Job: stop a touchscreen from rattling in its housing, and take up the tolerances behind it.

The touchscreen is 278 x 172 with 6 mm corners. Its front edge bears against the housing's frame. Behind it, the housing offers a raised rib that runs round as a rectangle, 262 x 156 over its outside and 3 wide, on the same centre as the screen. Between the rib's top and the back of the screen there is a gap of 2.

Sockets and cables occupy the middle of the back: keep a clear area of 240 x 130. Nothing may stick out past the screen's edge. Visitors press the glass with up to 30 N. The screen must come out again for repair. One per robot, 60 robots a year, used indoors.

Soft foam fills the 2 mm gap under pressure and forgives differences in the housing and the screen. At 3 mm thick it is squeezed by a third, so it keeps pushing the screen against the frame.

It is one closed ring, 270 x 164 outside and 248 x 142 inside. The outside stays 4 within the screen's edge, and the opening leaves the sockets and cables free. The ring is 11 wide and centred on the 3 mm rib, so it overhangs by 4 on each side. It needn't be placed exactly, and a strip as narrow as the rib would be awkward to lay.

The rib touches it over about 2 x (259 + 153) x 3 = 2,470 mm². A 30 N press spread over that adds 12 kPa.

The ring is laser-cut from sheet in one piece, so no joints have to be matched at the corners. It is glued to the rib only, and the screen lifts off.

The model, in CadQuery:

```python
"""Screen foam."""

import cadquery as cq

GLASS = (278, 172)
FOAM_T = 3


def opening(w, h, r):
    return cq.Workplane("XY").rect(w, h).extrude(FOAM_T).edges("|Z").fillet(r)


foam = opening(GLASS[0] - 8, GLASS[1] - 8, 2).cut(
    opening(GLASS[0] - 30, GLASS[1] - 30, 4)
)

result = foam
```
